The drive unit of a forklift turns 90° each way about an upright axis. If the steering control fails, a hard stop must catch it at 95°, before its cables are torn. Design the moving half of that stop.

All radii are from the steering axis. The unit's round flange has a radius of 190 mm and a flat underside, with two M12 threads, 25 mm deep, on one radial line at 130 and 172 mm. Two fixed blocks stand between radii 214 and 244 mm, and reach 25 mm below the flange's underside. At the 95° position, the near face of each block lies parallel to that radial line and 20 mm from it. Ballast limits you to a radius of 240 mm.

The steering motor can push with 1,100 N·m. One per truck, 100 a year.

A straight bar under the flange reaches the blocks with no welding on the gear unit. The blocks' faces ask for 20 mm on each side of the radial line, so the bar is 40 wide, a standard flat. It is 25 thick, to use the blocks' full depth.

It runs from radius 110 to 232, which gives 18 mm of overlap with the blocks and stays clear of the ballast. The push there is 1,100 / 0.223 = 4.9 kN.

At the outer screw hole, the weakest section, that gives 4,930 x 51 / 6,410 mm³ = 39 MPa. The outer M12 screw takes the most: 4.9 x 93 / 42 = 10.9 kN across it, or 130 MPa in shear.

S355 flat bar is sawn to 122 mm and drilled twice at 13.5 mm. No face needs machining.

The part in CadQuery (millimetres):

```python
"""Steering lug."""

import cadquery as cq

STEER_LUG, STEER_LUG_R, STEER_LUG_SCREWS = (40, 25), (110, 232), [(0, -130), (0, -172)]
CLEAR = {3: 3.4, 4: 4.5, 5: 5.5, 6: 6.6, 8: 9, 10: 11, 12: 13.5, 16: 17.5, 20: 22}

lug = (
    cq.Workplane("XY")
    .center(0, -sum(STEER_LUG_R) / 2)
    .rect(STEER_LUG[0], STEER_LUG_R[1] - STEER_LUG_R[0])
    .extrude(STEER_LUG[1])
)
bores = (
    cq.Workplane("XY")
    .pushPoints(STEER_LUG_SCREWS)
    .circle(CLEAR[12] / 2)
    .extrude(STEER_LUG[1])
)

result = lug.cut(bores)
```
